Needed: 480 guide rods a year for the cassette elevators of a wafer machine. Two rods side by side guide each carriage while a screw between them lifts it.

- Heights count from the rod's lower end.
- The lower 24 mm sits in an 8.00 mm bore in an aluminium foot. Nothing else anchors the rod to the machine.
- A linear ball bush, 8 mm bore and 24 mm long, runs on the rod between 33 and 178 mm. It is slid on from the top.
- A 6 mm thick cap plate rests on both rods at 181 mm. One M4 countersunk screw per rod holds it.
- The cassette weighs up to 0.75 kg, and its centre is 82 mm in front of the rods.
- If the cassette catches on something, the screw can push with 180 N at that same distance.
- The air is clean and at 22 °C; the rods get a little grease.

Balls run on this rod, and they would groove soft steel. It is therefore turned from bearing steel 100Cr6, hardened and ground.

The rod has two diameters. The lower 24 mm is 8.02 mm, which presses into the 8.00 mm bore with 0.02 mm of interference. The rest is 7.97 mm, so the bush slides on from the top and runs freely. Both ends have a 0.5 mm chamfer to lead them in.

The cap ties the two rods together but not to the machine, so they bend like posts fixed at the foot. A caught cassette gives each rod 180 × 82 / 2 = 7,380 N mm. The stress is 7,380 / (π × 7.97³ / 32) = 148 MPa, which hardened bearing steel carries easily.

The length is 181 mm, up to the cap. An M4 thread 12 mm deep in the upper end takes the cap's screw.

The model, in OpenSCAD:

```openscad
// Mast rod.

$fn = 96;

BASE_Z = 665;
PAD_H = 11;
PAD_Z = BASE_Z + PAD_H;
MAST_FOOT_H = 44;
PLATFORM_Z = 721;
PLATFORM_T = 6;
CARRIAGE_H = 30;
ELEVATOR_STROKE = 120;
CARRIAGE_Z = PLATFORM_Z + PLATFORM_T;
MAST_TOP = CARRIAGE_Z + CARRIAGE_H + ELEVATOR_STROKE;
MAST_ROD_Z = PAD_Z + 20;

eps = 0.01;

// Diameters [d, up to z] along z, with a chamfer at both ends.
module shaft(start, steps, lead = 0.5) {
    n = len(steps);
    first = steps[0][0] / 2;
    last = steps[n - 1][0] / 2;
    z = steps[n - 1][1];
    shoulders = [
        for (i = [0 : 1 : n - 2], j = [i, i + 1])
            [steps[j][0] / 2, steps[i][1]]
    ];
    rotate_extrude()
        polygon(concat(
            [[0, start], [first - lead, start], [first, start + lead]],
            shoulders,
            [[last, z - lead], [last - lead, z], [0, z]]
        ));
}

// A hole going down from z.
module drill(d, depth, z) {
    translate([0, 0, z - depth])
        cylinder(d = d, h = depth + eps);
}

module mast_rod() {
    h = MAST_TOP - MAST_ROD_Z;
    difference() {
        shaft(0, [[8.02, PAD_Z + MAST_FOOT_H - MAST_ROD_Z], [7.97, h]]);
        drill(4, 12, h);
    }
}

mast_rod();
```
